Each wheel of a tracked robot turns on a fixed stub that stands out from a 2 mm side plate. Design that stub. Distances are in mm from the plate's outer face.

- Plate: a 4.3 hole, or at some wheels a 4.3 wide slot along which the stub is set and then clamped. Only the inside of the plate is free for a screw head.
- Wheel: two ball bearings, 4 bore and 3 wide, with inner rings 5 across. The first starts at 10.4 and the second ends at 32.6. Their outer rings and shields must touch nothing.
- Screw heads turn with the wheel from 8 outward and leave 11.5 clear in diameter.
- The wheel must stay on, turn freely, and come off with hand tools.
- Load: 74 N across the stub at 27, from any side. In turns, 37 N there and 30 N along the stub, acting on the wheel 28.6 from its axis.
- Indoor use, no lubrication.
- 36,000 a year.

The stub has to be clamped from behind, and something must hold it while the screw is tightened. I turn it from 8 mm hexagon bar in 303 stainless, which machines well. The bar's own flats remain as a foot 2 mm thick. It takes a spanner and bridges the 4.3 mm slot.

Above the foot the body is 7 mm in diameter. A 5 mm neck, 0.6 mm long, ends at 10.4 mm, so the shoulder touches only the bearing's inner ring. The journal is 3.99 mm for an easy fit in the 4 mm bores.

The journal bends most at that shoulder. In a turn it sees (37 × 16.6 + 30 × 28.6) / 6.24 = 236 MPa, and more with the track's pull, against a yield of about 240 MPa, so that case is to be tested.

An M4 thread 7.2 mm deep takes the screw through the plate. An M2 thread in the tip takes a small screw and washer that keep the wheel on. The stub ends at 32.9 mm, which leaves the bearings 0.3 mm of end play.

The part in CadQuery (millimetres):

```python
"""Axle. Its foot stands on z = 0; the neck touches the inner ring only."""

import math

import cadquery as cq

SHEET = 2
M2_CORE = 1.6
M4_CORE = 3.3
LEAD_IN = 0.3
DECK_W = 190
WHEEL_GAP = 17
SPROCKET_GAP = 28
BEARING_BORE = 4
BEARING_FLANGE = (9.2, 0.6)
INNER_RING_D = 5
AXLE_D, AXLE_NECK_L, AXLE_EDGE, JOURNAL_D, END_PLAY = 7, 0.6, 0.15, BEARING_BORE - 0.01, 0.3
FOOT_AF, FOOT_L = 8, 2  # the axle's foot bridges a slot and takes a spanner
AXLE_M4_DEPTH, AXLE_M2_DEPTH, TAP_RUNOUT = 7.2, 5, 1.2
PLATE_OUT = DECK_W / 2
TRACK_IN = PLATE_OUT + 5
TOOTH_INSET = 0.5
SPROCKET_IN = TRACK_IN + TOOTH_INSET
WHEEL_IN = SPROCKET_IN + (SPROCKET_GAP - WHEEL_GAP) / 2
WHEEL_OUT = WHEEL_IN + SHEET + WHEEL_GAP
AXLE_SHOULDER = WHEEL_IN - BEARING_FLANGE[1] - PLATE_OUT
AXLE_L = WHEEL_OUT + SHEET + BEARING_FLANGE[1] + END_PLAY - PLATE_OUT

r, neck, journal = AXLE_D / 2, INNER_RING_D / 2, JOURNAL_D / 2
body = AXLE_SHOULDER - AXLE_NECK_L
foot = cq.Workplane("XY").polygon(6, FOOT_AF / math.cos(math.pi / 6)).extrude(FOOT_L)
axle = (
    cq.Workplane("XZ")
    .polyline([(0, 0), (r, 0), (r, body - LEAD_IN), (r - LEAD_IN, body), (neck, body), (neck, AXLE_SHOULDER),
               (journal, AXLE_SHOULDER), (journal, AXLE_L - AXLE_EDGE), (journal - AXLE_EDGE, AXLE_L), (0, AXLE_L)])
    .close()
    .revolve(360, (0, 0), (0, 1))
    .union(foot)
    .faces("<Z").workplane().hole(4, AXLE_M4_DEPTH)
    .faces("<Z").workplane().hole(M4_CORE, AXLE_M4_DEPTH + TAP_RUNOUT)
    .faces(">Z").workplane().hole(2, AXLE_M2_DEPTH)
    .faces(">Z").workplane().hole(M2_CORE, AXLE_M2_DEPTH + TAP_RUNOUT)
)

result = axle
```
